A servo motor's front bearing goes in from the front, and this part keeps it there. Stations are measured from the mounting face, rearward positive.

- The bearing's outer ring, 35 mm across, has its front at 0. Its width can be 0.12 mm under nominal, and it must still be clamped.
- A loose ring, 34.2 mm outside, 27 mm inside and 1.2 mm thick, lies against it and passes on the clamping force.
- A circlip, 21.5 mm across, turns with the shaft inside that ring; its front is at −1.
- The bracket has a recess 46.2 mm across with its floor at 1.05, and three M2 threads on a 42 mm circle.
- The 15 mm shaft passes through without touching.
- Nothing may stand forward of −3.
- Forward load: 165 N.
- It is seen and splashed.
- Yearly need: 50,000.

A shallow dish with a flat rim does all of this, so I blank and draw it from 0.8 mm DC01, pierce it and paint it.

The rim is 46 mm across and takes the three screws. The 37 mm crown rises 2 mm, and its inside presses on the loose ring at −1.2. The rim's back then stands at 0.8, which is 0.25 mm short of the recess floor. The screws therefore always pull on the bearing, even one that is 0.12 mm narrow. At 165 N each screw carries 55 N.

Inside 28.8 mm the crown steps forward by another 0.4 mm. This gives the turning circlip 0.6 mm of room, where a flat crown would leave 0.2 mm. The front is then at −2.4, still inside the limit. The 16 mm bore leaves 0.5 mm all round the shaft.

The model, in CadQuery:

```python
"""Bearing cover."""

import math
import cadquery as cq

PLATE_T = 0.8
PLATE_D = 46
CROWN_D, CROWN_H = 37, 2
CROWN_R, ROOT_R = 0.6, 0.5
STEP_D, STEP_H, STEP_SLOPE, STEP_R = 28.8, 0.4, 30, 1
PLATE_BORE = 16
PLATE_CIRCLE, PLATE_HOLE = 42, 2.2


def tan(degrees):
    return math.tan(math.radians(degrees))


def polar(radius, degrees):
    return radius * math.cos(math.radians(degrees)), radius * math.sin(math.radians(degrees))


PLATE_SCREWS = [polar(PLATE_CIRCLE / 2, 90 + 120 * k) for k in range(3)]


def outline(points):
    """A closed face through (x, y) or (x, y, corner radius)."""
    corners = [p[:2] for p in points]
    face = cq.Sketch().polygon(corners + corners[:1])
    for x, y, radius in (p for p in points if len(p) == 3):
        face = face.reset().vertices(cq.selectors.NearestToPointSelector((x, y, 0))).fillet(radius)
    return face.reset()


def turned(points):
    """A body of revolution about z through (r, z) or (r, z, corner radius)."""
    return cq.Workplane("XZ").placeSketch(outline(points)).revolve(360, (0, 0, 0), (0, 1, 0))


def bearing_cover_faces(rim, bore):
    """The front and the back of the drawn sheet as (r, z, radius), each from the rim inward."""
    t, wall, step = PLATE_T, CROWN_D / 2, STEP_D / 2
    run, shift = STEP_H / tan(STEP_SLOPE), t * tan(STEP_SLOPE / 2)
    front = [(rim, 0), (wall, 0, ROOT_R), (wall, -CROWN_H, CROWN_R + t), (step, -CROWN_H, STEP_R), (step - run, -CROWN_H - STEP_H, STEP_R + t), (bore, -CROWN_H - STEP_H)]
    back = [(rim, t), (wall - t, t, ROOT_R + t), (wall - t, t - CROWN_H, CROWN_R), (step - shift, t - CROWN_H, STEP_R + t), (step - shift - run, t - CROWN_H - STEP_H, STEP_R), (bore, t - CROWN_H - STEP_H)]
    return front, back


front, back = bearing_cover_faces(PLATE_D / 2, PLATE_BORE / 2)
screw_holes = cq.Workplane("XY").pushPoints(PLATE_SCREWS).circle(PLATE_HOLE / 2).extrude(PLATE_T)
cover = turned(front + back[::-1]).cut(screw_holes)

result = cover
```
